- Outer wall for part of a welded box ring that hangs from two trunnion blocks and carries rotating frames.
- Datum: the ring's centre, heights from its middle plane. The outside radius is 1250 mm.
- The wall runs from a seam with the next wall to the edge of a trunnion block, 78° further on.
- Top: a 3 mm plate at 47 to 50 mm, whose edge has fingers 15.7 mm wide every 1.5°, reaching out to radius 1250.
- Below, it is welded to a bar at -52 to -46 mm, and must hide the edge of a separate floor whose underside is at -63 mm. The floor reaches radius 1243 and must not touch.
- One of the two walls also has a lug welded on, 100 mm high, 7° from the block's edge. It takes 2.7 kN in loading and, by estimate, 5 kN against an end stop, both 80 mm out.
- The closed box is 47 × 102 mm and takes up to 613 N m of twist.
- Two a year.

Twist in a closed box becomes shear in its walls: 613 000/(2 × 4290 × 3) = 24 MPa in 3 mm sheet. S235 of that thickness welds and rolls easily, so the wall is cut flat by laser and rolled to 1250 mm outside radius, about 1.7 m long.

It is 113 mm high, from +50 down to -63 mm, so its lower edge covers the floor. Its inside lies at 1247 mm, which leaves 4 mm to the floor's edge. The lug spans from the top plate to the bar, so these back up the thin wall at its ends.

Along the top are notches 17 mm wide and 3 mm deep, every 1.5°. The plate's fingers drop into them with about 0.6 mm to each side. They set the wall's height. Its radius comes from the plate's edge between the fingers, at 1246.8 mm: the wall is clamped in against that before welding, so no rolling template is needed in the fixture.

The part in build123d (millimetres):

```python
"""Short wall."""

from build123d import *

RING_R = 1250
RING_TOP = 50
RING_BOTTOM = -63
TOP_T, OUTER_T = 3, 3
BOLT_R = 1230
JOINT = 9  # the first joint between quadrants, degrees from the axis through the trunnion blocks
BLOCK_SPAN = 3  # degrees to each side of a trunnion block
FINGER_STEP, FINGER_GAP = 1.5, 17  # degrees, mm
CORD_SLOT = 14
UP = (0, 0, 1)


def turn(a):
    return Rot(0, 0, a)


def sector(inner, outer, start, end):
    with BuildSketch() as face:
        with BuildLine():
            a, b = CenterArc((0, 0), outer, start, end - start), CenterArc((0, 0), inner, start, end - start)
            Line(a @ 0, b @ 0)
            Line(a @ 1, b @ 1)
        make_face()
    return face.sketch


SHORT_WALL = 90 - JOINT - BLOCK_SPAN
span = SHORT_WALL
slots = ()

with BuildPart() as wall:
    extrude(Pos(0, 0, RING_BOTTOM) * sector(RING_R - OUTER_T, RING_R, 0, span), amount=RING_TOP - RING_BOTTOM, dir=UP)
    with Locations(*[turn(FINGER_STEP * k) * Pos(RING_R, 0, RING_TOP) for k in range(round(span / FINGER_STEP) + 1)]):
        Box(4 * OUTER_T, FINGER_GAP, 2 * TOP_T, mode=Mode.SUBTRACT)
    for a, b in slots:
        extrude(sector(BOLT_R, RING_R + 1, a - BLOCK_SPAN, b - BLOCK_SPAN), amount=CORD_SLOT / 2, both=True, mode=Mode.SUBTRACT)

result = wall.part
```
